Two frame plates of 3.04 mm steel carry the camshaft that charges a circuit breaker's closing spring, and each needs a plain bearing in its 21 mm hole. The journal is 14.94 mm across, turns at 10 rpm under grease and loads each bearing with up to about 1 kN, by estimate. A face on the shaft runs 5.2 mm inside the plate and must be kept from wandering endwise, while the next part on the shaft turns 2.2 mm outside the plate; the yearly need is 4000.

The plate alone would give the shaft 3 mm of bearing length, or 1000/(14.94 × 3.04) = 22 N/mm² of steel on steel. A bush 10 mm long brings that down to 1000/(14.94 × 10) = 6.7 N/mm², and phosphor bronze runs well on a steel journal at this slow speed. At 4000 a year it is turned from bar.

The bore is reamed to 15 mm, which leaves 0.06 mm for grease. The barrel is 21.03 mm across, a press fit in the plate's hole. Pressing it in closes the bore by up to 0.03 mm where the plate grips it; the 0.03 mm left there still lets the journal turn freely.

It reaches 5 mm inside the plate and ends 0.2 mm from the face on the shaft. With one bush at each side, the shaft is held endwise. Outside, a 27 mm flange stops the bush as it is pressed home. The flange is 2 mm thick, just clear of the part that turns beside it.

The part in CadQuery (millimetres):

```python
"""Camshaft bush.

z runs outward along the shaft from midway between the two frame plates; the plate's inner face is at z = 42.
"""

import cadquery as cq

T3 = 3.04
GROUND_5, GROUND_6 = 4.6, 6.2  # hardened plates, ground on both sides
FRAME_IN = 42
FRAME_OUT = FRAME_IN + T3
CAM_X = 26
CAM_OUT = CAM_X + GROUND_6
STOP_ARM_OUT = CAM_OUT + GROUND_5

start = STOP_ARM_OUT + 0.2

bush = (
    cq.Workplane("XY", origin=(0, 0, start))
    .circle(21.03 / 2)
    .extrude(FRAME_OUT - start)
    .faces(">Z")
    .workplane()
    .circle(27 / 2)
    .extrude(2)
    .faces("<Z or >Z")
    .edges()
    .chamfer(0.4)
    .faces(">Z")
    .workplane()
    .hole(15)
)

result = bush
```
